This is the fixed base of a welding robot, 1,500 a year, with its datum at the centre of the underside, directly below the waist axis. Below it bolts to a pedestal by four M16 at (±112, ±112) with 10 mm pins at (0, ±115); on top, at height 279 mm, it takes a bearing plate by four M12 at (±105, ±105) with 10 mm pins at (30, 92) and (-30, -92), and with it 150 kg and a tilting moment of 1,000 N m. A connector plate, 148 wide and from 44 to 246 mm high, stands across at x = 53, facing -x, on M5 screws at y = ±66 and heights 56, 145 and 234, with fittings that reach 60 mm behind it; from its face a 26 mm harness and a 13 mm cable hang under the top and swing through ±120° with the robot, and a battery box screws to the +x side. A 22 mm hole through the top, on the waist axis, gives access to the bearing plate's grease plug. The +x wall has a 13 mm hole for the battery's lead at y = 33 and height 97, and takes two earth screws: an M4 inside, at y = -32 and height 100, for the connector's earth wire, and an M6 outside, at y = 29 and height 66, for the welding cell's earth lead.

The swinging cables rule out a closed column: from the connector plate toward -x the space under the top must stay open. So the base is a C, with a foot 270 mm square, a deck 260 mm square, and one upright behind the connector plate.

The upright must be hollow for the fittings, which leaves a U of two sides about 33 mm thick and a front wall of 7 mm, or 13 behind the battery box. Its centre lies about 100 mm from the waist axis, so the weight adds about 150 N m to the 1,000. On a section modulus near 75,000 mm³ that is 15 MPa, low for iron. The deck works harder: its far bolts stand about 160 mm from the upright and load it with up to 890 N m there, on about 14,000 mm³. That is 64 MPa if the bearing plate gives no help, a quarter of the strength of a 250 MPa iron, so the casting needs at least that grade. Two gussets, which end well below the cables' outlets, tie the upright to the foot.

Iron is stiff, cheap and easily sand cast. The mould parts across x at 108 mm, and a single core forms the room behind the connector plate. Foot, deck and connector face are milled. The M16 heads sit on milled seats, which leave 21 mm of foot beneath them.

CAD program (CadQuery, mm):

```python
"""Base."""

import math
import cadquery as cq

DRAFT = 1.2
SLOPE = math.tan(math.radians(DRAFT))
STOCK = 2  # on the machined faces of castings
PITCH = {3: 0.5, 4: 0.7, 5: 0.8, 6: 1, 8: 1.25, 10: 1.5, 12: 1.75, 16: 2, 20: 2.5}
CLEAR = {3: 3.4, 4: 4.5, 5: 5.5, 6: 6.6, 8: 9, 10: 11, 12: 13.5, 16: 17.5}
FIXTURE_D = 8.5  # holes by which castings are held for milling
PIN_SHANK = {10: 11, 4: 7}  # length of a diamond pin's round shank, by its diameter


def grid(us, vs):
    return [(u, v) for u in us for v in vs]


def both(v, about=0):
    return about - v, about + v


FOOT_W, FOOT_T, FOOT_SEAT, FOOT_SEAT_X, FOOT_BLEND, CORNER_R = 270, 26, 21, 96, 5, 22
FOOT_BOLTS = grid(both(112), both(112))
FOOT_DOWELS = grid([0], both(115))
BASE_PARTING, BASE_FRONT, BASE_BACK, BASE_HALF, BASE_WALL = 108, 135, 56, 92, 13
DECK_W, DECK_UNDER, DECK_Z = 260, 257, 279
CHANNEL_HALF, CHANNEL_DEEP = 50, 5  # between the faced rails of foot and deck
DECK_FIXTURE, WALL_FIXTURE = grid((-105, -45, 25), both(25)), grid(both(26), (122, 172, 222))
DECK_BOLTS, DECK_DOWELS = grid(both(105), both(105)), [(30, 92), (-30, -92)]
J1_OUTLET, OUTLET_WAY_D = (0, 0), 22
PANEL_X = 53
PANEL_HALF = 74
PANEL_LOW = 44
PANEL_HIGH = 246
PANEL_MID = (PANEL_LOW + PANEL_HIGH) / 2
PANEL_H = PANEL_HIGH - PANEL_LOW
PANEL_SCREWS = grid(both(66), (56, 145, 234))
EARTH_AT, EARTH_SEAT_X, EARTH_SEAT_D = (-32, 100), BASE_FRONT - BASE_WALL + 1, 16
BOND_AT, BOND_SEAT_X = (29, 66), DECK_W / 2 - 2.5  # outer screw, for the cell's earth lead
BATTERY_Z = 172
BATTERY_W = 94
BATTERY_H = 172
BATTERY_EAR_Z = BATTERY_Z + 36
BATTERY_SCREWS = grid(both(BATTERY_W / 2 + 7), both(9, BATTERY_EAR_Z))
HOLDER_SCREWS = grid([0], both(45, BATTERY_Z - 4))
BATTERY_LEAD_HOLE, BATTERY_LEAD_D = (33, 97), 13


def outline(*corners):
    """A sketch through corners (u, v), or (u, v, radius) where they are rounded."""
    points = [c[:2] for c in corners]
    sketch = cq.Sketch().polygon([*points, points[0]])
    for u, v, radius in (c for c in corners if len(c) == 3):
        sketch = sketch.vertices(cq.selectors.NearestToPointSelector((u, v, 0))).fillet(radius).reset()
    return sketch


def rounded(width, height, radius):
    return cq.Sketch().rect(width, height).vertices().fillet(radius)


def tapped(body, x, size, depth, at):
    """A blind thread, drilled three pitches deeper."""
    core, floor = round(size - PITCH[size], 1), depth + math.copysign(3 * PITCH[size], depth)
    return (
        body.copyWorkplane(cq.Workplane("YZ", origin=(x, 0, 0)))
        .pushPoints(at).circle(size / 2).cutBlind(depth)
        .pushPoints(at).circle(core / 2).cutBlind(floor)
    )


def dowelled(body, d, mouth, end, at):
    """A reamed blind hole, which ends in the drill's point."""
    way = math.copysign(1, end - mouth)
    drill = (
        cq.Workplane("XZ")
        .polyline([(0, mouth), (d / 2, mouth), (d / 2, end), (d / 2 - 0.1, end + way * 0.5), (0, end + way * (0.3 * d + 0.45))])
        .close()
        .revolve(360, (0, 0, 0), (0, 1, 0))
    )
    for x, y in at:
        body = body.cut(drill.translate((x, y, 0)))
    return body


def base_plan(width):
    """A square plate that narrows from the base's parting."""
    half, back = width / 2, width / 2 - (BASE_PARTING + width / 2) * SLOPE
    front, radius = half - (half - BASE_PARTING) * SLOPE, half - BASE_PARTING - 1
    return outline((-half, -back, CORNER_R), (BASE_PARTING, -half), (half, -front, radius), (half, front, radius), (BASE_PARTING, half), (-half, back, CORNER_R))


def base_side(low, high):
    """A plate's thickness, which falls from the base's parting."""
    back, front = (length * math.tan(math.radians(1.05)) for length in (BASE_PARTING + FOOT_W / 2, 40))
    return outline((-FOOT_W / 2, low + back), (BASE_PARTING, low), (BASE_PARTING + 40, low + front),
                   (BASE_PARTING + 40, high - front), (BASE_PARTING, high, 20), (-FOOT_W / 2, high - back))


def base_plate(width, rails, middle):
    """Two rails with a channel between them."""
    low, high = rails
    channel = [(x, CHANNEL_HALF + abs(x - BASE_PARTING) * SLOPE) for x in (-FOOT_W, BASE_PARTING, FOOT_W)]
    side = cq.Workplane("XZ", origin=(0, width, 0))
    return (
        side.placeSketch(base_side(low, high)).extrude(2 * width)
        .cut(
            cq.Workplane("XY", origin=(0, 0, low))
            .polyline(channel + [(x, -y) for x, y in channel[::-1]]).close()
            .extrude(high - low)
        )
        .union(cq.Workplane("XZ", origin=(0, width, 0)).placeSketch(base_side(*middle)).extrude(2 * width))
        .intersect(cq.Workplane("XY", origin=(0, 0, low - 1)).placeSketch(base_plan(width)).extrude(high - low + 2))
    )


def base_pattern():
    """A C-frame, open to the rear so that the harness can swing under its deck."""
    foot = base_plate(FOOT_W, (-6, FOOT_T + 2), (CHANNEL_DEEP, FOOT_T + 2))
    deck = base_plate(DECK_W, (DECK_UNDER, DECK_Z + 6), (DECK_UNDER, DECK_Z - CHANNEL_DEEP))
    front, back = BASE_HALF - 30 * SLOPE, BASE_HALF - 55 * SLOPE
    column = (
        cq.Workplane("XY", origin=(0, 0, 10))
        .placeSketch(outline((BASE_BACK, -back, 4), (BASE_PARTING, -BASE_HALF, 60), (DECK_W / 2 - 1, -front, 20),
                             (DECK_W / 2 - 1, front, 20), (BASE_PARTING, BASE_HALF, 60), (BASE_BACK, back, 4)))
        .extrude(DECK_Z - 20)
    )
    around_column = cq.selectors.BoxSelector(
        (BASE_BACK - 1, -BASE_HALF - 1, FOOT_T), (DECK_W / 2, BASE_HALF + 1, FOOT_T + 3), boundingbox=True
    )
    base = (
        foot.union(deck).union(column)
        .edges(around_column).sort(lambda e: e.Center().x).fillet(FOOT_BLEND)
    )
    base = base.union(  # battery pad
        cq.Workplane("YZ", origin=(BASE_PARTING, 0, BATTERY_Z))
        .placeSketch(rounded(128, BATTERY_H + 8, 8))
        .extrude(BASE_FRONT - BASE_PARTING, taper=2)
    )
    base = base.union(
        cq.Workplane("ZY", origin=(BASE_BACK, 0, PANEL_MID))
        .placeSketch(rounded(PANEL_H + 2, 2 * PANEL_HALF + 2, 8))
        .extrude(BASE_BACK - PANEL_X + STOCK, taper=3)
    )
    for y in both(BASE_HALF - 6):  # gussets
        base = base.union(
            cq.Workplane("YZ", origin=(BASE_BACK + 5, y, 65))
            .rect(9, 110)
            .workplane(offset=-40 - (BASE_BACK + 5))
            .center(0, 17 - 65)
            .rect(5, 10)
            .loft(ruled=True)
        )
    return base


def base_core():
    """Leaves the room behind the connector plate."""
    return (
        cq.Workplane("YZ", origin=(PANEL_X - STOCK, 0, PANEL_MID))
        .placeSketch(rounded(2 * (PANEL_HALF - 16), PANEL_H - 16, 12))
        .extrude(BASE_FRONT - BASE_WALL - PANEL_X + STOCK, taper=2)
        .faces(">X").edges().fillet(6)
    )


base = base_pattern().cut(base_core())
base = base.intersect(cq.Workplane("XY").box(2 * FOOT_W, 2 * FOOT_W, DECK_Z, centered=(True, True, False)))
base = base.cut(
    cq.Workplane("XY", origin=(PANEL_X - 2.5, 0, PANEL_MID)).box(5, 2 * PANEL_HALF + 4, PANEL_H + 4)
)

# seats of the foot's bolts, milled in place of cast bosses
seat = (
    cq.Workplane("XY", origin=(FOOT_SEAT_X, BASE_HALF + 0.5, FOOT_SEAT))
    .box(FOOT_W - FOOT_SEAT_X, FOOT_W - BASE_HALF - 0.5, 30, centered=False)
    .edges("|X").fillet(7.2)
)
for tool in (seat, seat.mirror("YZ")):
    base = base.cut(tool).cut(tool.mirror("XZ"))

base = (
    base.copyWorkplane(cq.Workplane("XY"))
    .pushPoints(FOOT_BOLTS).circle(CLEAR[16] / 2).cutBlind(FOOT_T + 2)
)
base = (
    base.copyWorkplane(cq.Workplane("XY", origin=(0, 0, DECK_Z)))
    .pushPoints(DECK_BOLTS).circle(12 / 2).cutBlind(DECK_UNDER - 1 - DECK_Z)
    .pushPoints([J1_OUTLET]).circle(OUTLET_WAY_D / 2).cutBlind(DECK_UNDER - 1 - DECK_Z)
    .pushPoints(DECK_FIXTURE).circle(FIXTURE_D / 2).cutBlind(-DECK_Z)
)
base = dowelled(base, 10, 0, 10, FOOT_DOWELS)
base = dowelled(base, 10, DECK_Z, DECK_Z - PIN_SHANK[10], DECK_DOWELS)

base = (
    base.copyWorkplane(cq.Workplane("YZ", origin=(BASE_FRONT, 0, 0)))
    .pushPoints(WALL_FIXTURE).circle(FIXTURE_D / 2).cutBlind(-BASE_WALL)
)
base = tapped(base, PANEL_X, 5, 11, PANEL_SCREWS)
base = tapped(base, BASE_FRONT, 4, -8.5, BATTERY_SCREWS + HOLDER_SCREWS)
base = (  # bare seat of the earth terminal
    base.copyWorkplane(cq.Workplane("YZ", origin=(EARTH_SEAT_X, 0, 0)))
    .pushPoints([EARTH_AT]).circle(EARTH_SEAT_D / 2).cutBlind(-3)
)
base = tapped(base, EARTH_SEAT_X, 4, 8.2, [EARTH_AT])
base = (
    base.copyWorkplane(cq.Workplane("YZ", origin=(BASE_FRONT, 0, 0)))
    .pushPoints([BOND_AT]).circle(EARTH_SEAT_D / 2).cutBlind(BOND_SEAT_X - BASE_FRONT)
    .pushPoints([BOND_AT]).circle(6 / 2).cutBlind(-BASE_WALL - 1)
    .pushPoints([BATTERY_LEAD_HOLE]).circle(BATTERY_LEAD_D / 2).cutBlind(-20)
)

result = base
```
